The TIG torch of a core winding machine sits in a steel cradle that also returns the weld current. This part carries the cradle on a steel slide, and no current may reach the slide.

Datum: the slide's front face, at the torch's axis.
- Two clamping strips on the slide, 90 mm high and centred 5 mm below the axis. Their lips reach from 48 in to 43 mm on each side, 4 mm in front of the face. The fitter sets the height between them.
- Cradle: its flat back is 8 mm in front of the face, 14 to 24 mm below the axis. It has two tapped M5 holes, 22 mm to each side and 19 mm below the axis.
- Two steel rods, 10 mm thick, 24 mm to each side at axis height. They come from the cradle, end 3 mm in front of the face, and need locating.
- Torch: 12 mm thick. Its tail ends 10 mm in front of the face and needs that room free.
- Load: up to 100 N toward the slide. Current: 100 A in each tack.
- 30 a year.

The plate has to insulate and locate at once. G10 laminate does both: it doesn't conduct, and it is stiff enough to hold reamed holes. It is milled wet, which binds the glass dust.

It is 8 mm thick and fills the space between slide and cradle. A tongue along each side, 5 mm wide and 4 mm thick, goes under the clamping lips. The plate is 70 mm high under lips of 90 mm, so it can be set 10 mm up or down and still be held over its whole height.

Two 10.02 mm holes locate the rods, which end 3 mm short of the slide. Two countersunk M5 screws hold the cradle. Their heads lie 1.5 mm below the plate's back, because flush heads would touch the slide and lead current into it.

A 24 mm hole in the middle keeps the space behind the torch's tail open. It leaves 7 mm of laminate beside each rod.

The model, in build123d:

```python
"""Torch plate. The slide's front face is at y = -162, and +y points away from the slide; x = 0 and z = 0 are at the torch's axis."""

from dataclasses import dataclass
from build123d import *

CLEARANCE = {3: 3.4, 4: 4.5, 5: 5.5, 6: 6.6, 8: 9, 10: 11, 12: 13.5, 16: 17.5, 20: 22}
COUNTERBORE = {3: 6.5, 4: 8, 5: 9.5, 6: 11, 8: 14, 10: 17.5, 12: 20, 16: 26}
WAYS = {"+X": (1, 0, 0), "-X": (-1, 0, 0), "+Y": (0, 1, 0), "-Y": (0, -1, 0), "+Z": (0, 0, 1), "-Z": (0, 0, -1)}
CAP = "ISO4762"
FLUSH = "ISO10642"
CUT = Mode.SUBTRACT


@dataclass
class Screws:
    """A set of like screws. way: where the shanks point; seat: the level of the heads' bearing face on that axis, or of the top of countersunk heads;
    spots: their places on the other two axes; grip: from the seat to the tapped piece; sunk: depth of the counterbore, or of the top of countersunk heads under the surface."""

    d: int
    length: int
    way: str
    seat: float
    spots: list
    grip: float
    sunk: float = 0
    kind: str = CAP


def span(size, middle=0):
    return (middle - size / 2, middle + size / 2)


def mid(pair):
    return (pair[0] + pair[1]) / 2


def extent(pair):
    return pair[1] - pair[0]


def grid(us, vs):
    return [(u, v) for u in us for v in vs]


def symmetric(half):
    """A closed outline from its half at u > 0."""
    return half + [(-c[0], *c[1:]) for c in reversed(half)]


CROSS_Y = (-189, -162)
GIB_X = (43, 62)
GIB_Z = -5
TORCH_PLATE_T = 8
TONGUE = (5, 4)
CRADLE_Y = (CROSS_Y[1] + TORCH_PLATE_T, -66)
CRADLE_Z = (-24, -14)
CRADLE_SINK = 1.5  # the heads lie so far under the back of the torch plate, which insulates the cradle
CRADLE_SCREWS = Screws(5, 16, "+Y", CROSS_Y[1] + CRADLE_SINK, grid(span(44), [mid(CRADLE_Z)]), TORCH_PLATE_T - CRADLE_SINK, CRADLE_SINK, FLUSH)
TORCH_ROD_XS = span(48)
TORCH_D = 12


def point(axis, level, spot=(0, 0)):
    """The point at level on an axis; spot is (y, z) for X, (x, z) for Y and (x, y) for Z."""
    u, v = spot
    return {"X": (level, u, v), "Y": (u, level, v), "Z": (u, v, level)}[axis]


def facing(way, origin=(0, 0, 0)):
    """A place whose z points that way."""
    return Location(Plane(origin, x_dir=(0, 1, 0) if way[1] == "X" else (1, 0, 0), z_dir=WAYS[way]))


def section_plane(axis, level):
    return {"X": Plane.YZ.offset(level), "Y": Plane.XZ.offset(-level), "Z": Plane.XY.offset(level)}[axis]


def rounds(axis, d, levels, spots=((0, 0),), mode=Mode.ADD):
    with Locations(*[facing("+" + axis, point(axis, mid(levels), s)) for s in spots]):
        Cylinder(d / 2, abs(extent(levels)), mode=mode)


def bores(axis, d, levels, spots=((0, 0),)):
    rounds(axis, d, levels, spots, CUT)


def prism(axis, corners, levels, mode=Mode.ADD):
    """Sketches an outline of (u, v) or (u, v, radius) and extrudes it between two levels."""
    with BuildSketch(section_plane(axis, levels[0])) as outline:
        Polygon(*[c[:2] for c in corners], align=None)
        for u, v, r in (c for c in corners if len(c) > 2 and c[2]):
            fillet(outline.vertices().sort_by_distance((u, v, 0))[0], r)
    extrude(outline.sketch, extent(levels), dir=WAYS["+" + axis], mode=mode)


def turned(axis, outline, spot=(0, 0), mode=Mode.ADD):
    """Revolves a closed outline of (diameter, level) about an axis through spot."""
    origin, along = point(axis, 0, spot), WAYS["+" + axis]
    with BuildSketch(Plane(origin, x_dir=along, z_dir=(1, 0, 0) if axis == "Y" else (0, 1, 0))) as half:
        Polygon(*[(level, d / 2) for d, level in outline], align=None)
    revolve(half.sketch, Axis(origin, along), mode=mode)


def depths(s, start, end):
    sign = 1 if s.way[0] == "+" else -1
    return (s.seat + sign * start, s.seat + sign * end)


def clear(s):
    """Clearance holes for a set of screws, with their counterbores or countersinks."""
    bores(s.way[1], CLEARANCE[s.d], depths(s, 0, s.grip), s.spots)
    if s.kind == FLUSH:
        top, tip = depths(s, -s.sunk, 1.12 * s.d)
        for spot in s.spots:
            turned(s.way[1], [(0, top), (2.24 * s.d + 2 * s.sunk, top), (0, tip)], spot, CUT)
    elif s.sunk:
        bores(s.way[1], COUNTERBORE[s.d], depths(s, -s.sunk, 0), s.spots)


face, half = CROSS_Y[1], GIB_X[0] - 0.1
with BuildPart() as p:
    prism("Z", symmetric([(half + TONGUE[0], face), (half + TONGUE[0], face + TONGUE[1]), (half, face + TONGUE[1]), (half, CRADLE_Y[0])]), span(70, GIB_Z))
    bores("Y", 10.02, (face, CRADLE_Y[0]), grid(TORCH_ROD_XS, [0]))
    bores("Y", 2 * TORCH_D, (face, CRADLE_Y[0]))  # room behind the torch's back cap
    clear(CRADLE_SCREWS)

result = p.part
```
